A crank drives this slide up and down to load the springs of a power switch. Datum: the crank's axis, with the slide at mid-travel; x is sideways, z along the travel.

- Crank pin: 8 mm in diameter on a 30 mm radius, standing 7 mm out of a crank whose face runs 0.5 mm from the slide. From −45° to +45° of x it must take the slide from z = −14.1 to +14.1 mm; from 45° to 135° the slide rests. The same applies backward.
- From half-way on, springs throw the slide ahead of the pin, which must not hinder it.
- At rest it may shift by 5 mm at most.
- The crank's 12 mm square shaft passes through.
- Guides: two 12 mm pillars at x = −9, z = ±54, with shoulders 8.4 mm apart.
- Two ledges of the case, at z = ±40 and from x = 25 outward, bear the slide behind the rack, on the crank's side.
- A rack is fixed to the face away from the crank by M4 screws at x = 31.5, z = ±20 and 4 mm pins at z = ±28.
- Push: 2.3 kN. Case: 77 × 192 mm inside, with a post in each corner from x = ±28.5, z = ±83.4 outward.
- 1000 a year.

The pin rises 42.4 mm while the slide moves 28.3, so the track needs 14.1 mm of lost motion. I cut a window that much taller than the pin's 8.4 mm track. The pin pushes by one end of it, and from mid-travel the slide can run ahead through the free height. An arc of 30 mm radius joins the window and lets the pin idle. Where the arc crosses the shaft's slot the slide can shift by 3.3 mm, within the 5 allowed.

The plate is 8 mm thick, 76 mm wide and 160 mm long; with its travel it takes 188 mm of the case. Two slots 12.3 mm wide run on the pillars. The web beside the window is 3.6 mm, and even if it took the whole 2.3 kN it would see 80 MPa.

The outline is laser-cut. The tracks are cut narrow, then milled to size, because a laser edge is too rough for a pin to run on. Nitriding 42CrMo4 gives them a hard skin against wear. The screw holes are countersunk.

The model, in CadQuery:

```python
"""Cam slide. y is measured from the axis of the rack's pinion toward the crank."""

from math import cos, pi, radians, sin, sqrt
import cadquery as cq

SMALL_CLEAR = 4.5
RACK_M = 1.5
RACK_TEETH = 12
RACK_SCREWS, RACK_PINS, RACK_PIN = [(31.5, -20), (31.5, 20)], [(31.5, -28), (31.5, 28)], 4
STROKE = pi * RACK_M * RACK_TEETH / 2  # half a turn of the rack's pinion, which has 12 teeth
CRANK_R = 30
CRANK_PIN = 8
CRANK_RISE = CRANK_R / sqrt(2)
LOST_MOTION = 2 * CRANK_RISE - STROKE  # of the slide on the crank pin: all its travel past the middle, where the springs take over
SLIDE_Y, SLIDE_T, SLIDE_W, SLIDE_H = 22.5, 8, 76, 160
GUIDES = [(-9, -54), (-9, 54)]
GUIDE_D = 12
LEDGE_Z = 40
BACK = SLIDE_Y + SLIDE_T


def polar(radius, angle):
    return (radius * cos(radians(angle)), radius * sin(radians(angle)))


def cam_track():
    """The crank pin pushes the slide by one end of a tall window as far as mid-travel; from there the springs throw it ahead of the pin,
    whatever the crank does. Then the pin runs idle in the arc."""
    track = CRANK_PIN + 0.4
    outer, inner = CRANK_R + track / 2, CRANK_R - track / 2
    (u1, v1), (u2, v2) = polar(CRANK_R, 45), polar(CRANK_R, 135)
    du, dv = polar(track / 2, -45)
    arc = (
        cq.Workplane("XZ", origin=(0, BACK, -STROKE / 2))
        .moveTo(*polar(outer, 45))
        .threePointArc(polar(outer, 90), polar(outer, 135))
        .threePointArc((u2 - du, v2 + dv), polar(inner, 135))
        .threePointArc(polar(inner, 90), polar(inner, 45))
        .threePointArc((u1 + du, v1 + dv), polar(outer, 45))
        .close()
        .extrude(SLIDE_T)
    )
    window = (
        cq.Workplane("XZ", origin=(0, BACK, 0))
        .center((CRANK_R + CRANK_RISE) / 2, 0)
        .rect(CRANK_R - CRANK_RISE + track + 0.4, LOST_MOTION + track)
        .extrude(SLIDE_T)
        .edges("|Y")
        .fillet(CRANK_PIN / 2)
    )
    return arc.union(window)


wide = LEDGE_Z + STROKE / 2 + 2
half = [(19, -SLIDE_H / 2), (SLIDE_W / 2, -wide), (SLIDE_W / 2, wide), (19, SLIDE_H / 2)]

slide = (
    cq.Workplane("XZ", origin=(0, BACK, 0))
    .polyline(half + [(-u, v) for u, v in half[::-1]])
    .close()
    .extrude(SLIDE_T)
    .edges("|Y and (>X or <X)")
    .fillet(10)
    .edges("|Y and (>Z or <Z)")
    .fillet(4)
    # The slot that the crank's shaft passes through.
    .pushPoints([(0, 0)])
    .slot2D(STROKE + 18, 18, 90)
    .cutBlind(SLIDE_T)
    .cut(cam_track())
    .pushPoints(GUIDES)
    .slot2D(STROKE + GUIDE_D, GUIDE_D + 0.3, 90)
    .cutBlind(SLIDE_T)
    .pushPoints(RACK_PINS)
    .circle(RACK_PIN / 2)
    .cutBlind(SLIDE_T)
)

result = (
    slide.copyWorkplane(cq.Workplane("ZX", origin=(0, BACK, 0)))
    .pushPoints([(z, x) for x, z in RACK_SCREWS])
    .cskHole(SMALL_CLEAR, 2 * SMALL_CLEAR, 90)
)
```
